One door of an outdoor station has no lock, only a bought shoot bolt at top and bottom. Each bolt's case needs a firm seat on the inside of the door.

- The door is 2 mm steel sheet, smooth and painted outside. Nothing may show there or be undone from there.
- Distances run back from the tip of the shot bolt, along its axis. The case's foot is 4 mm thick and 64 mm wide, and reaches from 58 to 128 mm. It lies 8 mm off the sheet.
- The foot has two holes for M6, at 110 mm, 23 mm to either side of the axis.
- A folded strip begins 52 mm to one side of the axis.
- Wind of 35 m/s (766 Pa) on the 1.63 m² door puts a quarter of its force on each bolt: 0.31 kN at the tip, away from the sheet.
- 600 a year.

The case has to be screwed to a door too thin to hold a thread: in 2 mm of sheet an M6 screw finds only two turns. Through-bolts would show outside, where anybody could reach them. So a tapped steel pad is welded to the inner face.

It is laser-cut from 8 mm S235, which welds to the door and fills the space under the case's foot. An M6 × 10 screw passes the 4 mm foot and grips 6 mm of thread, one full diameter. It stops 2 mm short of the door sheet, so it can't dent the painted face.

Wind tries to tip the case about the pad's rear edge, 125 mm from the bolt's tip and 15 mm behind the screws. They see 0.31 kN × 125 / 15 = 2.6 kN, or 1.3 kN each.

The pad measures 70 × 70 mm. It backs nearly the whole foot and stays 17 mm from the folded strip.

The model, in CadQuery:

```python
"""Shoot bolt pad."""

import cadquery as cq

SHOOT_PAD_T = 8
SHOOT_SCREWS = [(-23, -110), (23, -110)]

pad = (
    cq.Workplane("XY")
    .center(0, -90)
    .rect(70, 70)
    .extrude(-SHOOT_PAD_T)
    .edges("|Z")
    .fillet(4)
    .faces(">Z")
    .workplane(origin=(0, 0, 0))
    .pushPoints(SHOOT_SCREWS)
    .hole(6)
)

result = pad
```
